Your part is the live pin of a solar connector port: 10 A, 1000 V, up to 85 °C, and 600,000 a year, so wasted metal matters.

Zero is the rear end face of its plastic housing, forward positive. The housing's bore is 6.0 mm for the first 2.5, narrows to 5.8 at 12 and 5.7 at 20, and then has a 4.2 mm guide hole from 21 to 23. The pin must be 4.0 mm in diameter where a standard PV socket slides over it, and end at 34.5. Pushing that socket on takes up to 50 N, which the copper plate behind must bear.

Behind the housing it joins the edge of a 1.5 mm copper plate that lies on the axis, its edge at -2, in a notch 6.8 mm wide. Another contact's head begins at -6.5. Hot plastic is later injected round the rear at pressure and must not run up the bore.

Cold heading from copper wire suits this shape: a thick head, a stepped shank and no undercut. Turned from 6.8 mm rod, nearly half the metal would become chips.

The head is 6.8 mm across to fill the plate's notch and 5 mm long, which stops 1.5 mm short of the next contact. A slot 1.5 mm wide and 3 mm deep straddles the plate size on size, so the laser weld has no gap to bridge. Its floor bears on the plate and takes the push of mating. The pin is tinned after welding.

The head's shoulder stops against the housing. In front of it a knurled seat, 6.06 mm in a 6.0 bore, grips the plastic and plugs the way against the melt. The root tapers to 5.8 mm at 12 and nearly fills the bore, then cones down to the 4.0 mm shank, which has 0.1 mm all round in the guide. A 1 mm radius on the tip leads into the mating socket.

CAD program (build123d, mm):

```python
"""Pin contact."""

from math import radians, tan
from build123d import *

TAIL_L = 12
SEAT_R, SEAT_L = 3, 2.5  # the contact plugs this seat against the melt
PIN_R = 2
RECEPTACLE_L = 34
BAR_T = 1.5
HEAD_R, HEAD_L, LAP = 3.4, 5, 3
ROOT_R, PRESS = 2.9, 0.06  # the root fills the housing's tail; a rolled knurl stands proud of its seat
PIN_TIP, PIN_NOSE = 11.5, 1  # the tip is out of a jointed finger's reach and enters the mating socket by 8
PIN_X = RECEPTACLE_L + TAIL_L
PIN_L = PIN_X - PIN_TIP


def outline(*points, plane=Plane.XY):
    with BuildSketch(plane) as sketch:
        Polygon(*points, align=None)
    return sketch.sketch


def contact_head(radius):
    """Half section of a contact from the end of its head to its shank; the shoulder is at 0."""
    plug_r = SEAT_R + PRESS / 2
    return [(-HEAD_L, 0), (-HEAD_L, HEAD_R - 0.4), (-HEAD_L + 0.4, HEAD_R), (0, HEAD_R), (0, plug_r),
            (SEAT_L, plug_r), (TAIL_L, ROOT_R), (TAIL_L + (ROOT_R - radius) / tan(radians(30)), radius)]


def fork():
    """The slot by which a contact's head straddles the busbar, with no gap for the weld to bridge."""
    return Pos(-HEAD_L, 0) * Box(2 * LAP, 3 * HEAD_R, BAR_T, mode=Mode.PRIVATE)


with BuildPart() as pin:
    revolve(outline(*contact_head(PIN_R), (PIN_L, PIN_R), (PIN_L, 0)), Axis.X)
    fillet(pin.edges().sort_by(Axis.X)[-1], PIN_NOSE)
    add(fork(), mode=Mode.SUBTRACT)

result = pin.part
```
